An overhead camera follows a small walking rig by a flat coloured disc, and you're designing that disc. It lies on top of a turning screen, centred on the screen's axis. The tracker wants at least 55 mm across in blue-green.

The screen's lid is thin black film and covers 122° to each side of straight ahead. Behind that it is open, and three ribs at 150°, 180° and 210° support the disc out to 30.5 mm from the axis. A collar 6.6 mm across stands 0.5 mm above the lid on the axis; the screw inside it must stay reachable. Four more screws, 7 mm from the axis, are hidden under the disc and are needed only for repairs. A person setting up should be able to see where the lid's two rear edges point. We need ten a year, and they get splashed.

Part of the disc has only three ribs under it, so a printed sticker would sag between them. I use 0.5 mm polycarbonate, coloured right through, which stays flat, shrugs off water and is flush with the collar's top.

At 64 mm across it gives the tracker some margin and reaches 1.5 mm past the ribs' ends. A 7 mm hole fits the collar with 0.2 mm a side, so the disc centres itself on the axis, and the screw inside stays free for a driver.

Two engraved lines, 0.3 mm wide and 0.3 mm deep, run outward at 122° to each side of straight ahead and carry on the lid's edges. They also show how to turn the disc when it is stuck on.

It is held by peelable adhesive, so it lifts off when the four screws below are wanted. Laser cutting does outline, hole and lines in one setting.

The model, in CadQuery:

```python
"""Marker."""

import cadquery as cq

FIT = 0.2  # clearance a side on printed pieces
SECTOR = 244
MARKER_D, MARKER_T, MARKER_LINE = 64, 0.5, (0.3, 0.3)  # two engraved lines carry on the lid's edges
HUB_COLLAR = 6.6

wide, deep = MARKER_LINE
marker = cq.Workplane("XY").circle(MARKER_D / 2).circle(HUB_COLLAR / 2 + FIT).extrude(MARKER_T)
line = cq.Workplane("XY", origin=(0, 0, MARKER_T - deep)).box(
    MARKER_D, wide, deep, centered=(False, True, False)
)
for side in (-1, 1):
    marker = marker.cut(line.rotate((0, 0, 0), (0, 0, 1), side * SECTOR / 2 - 90))

result = marker
```
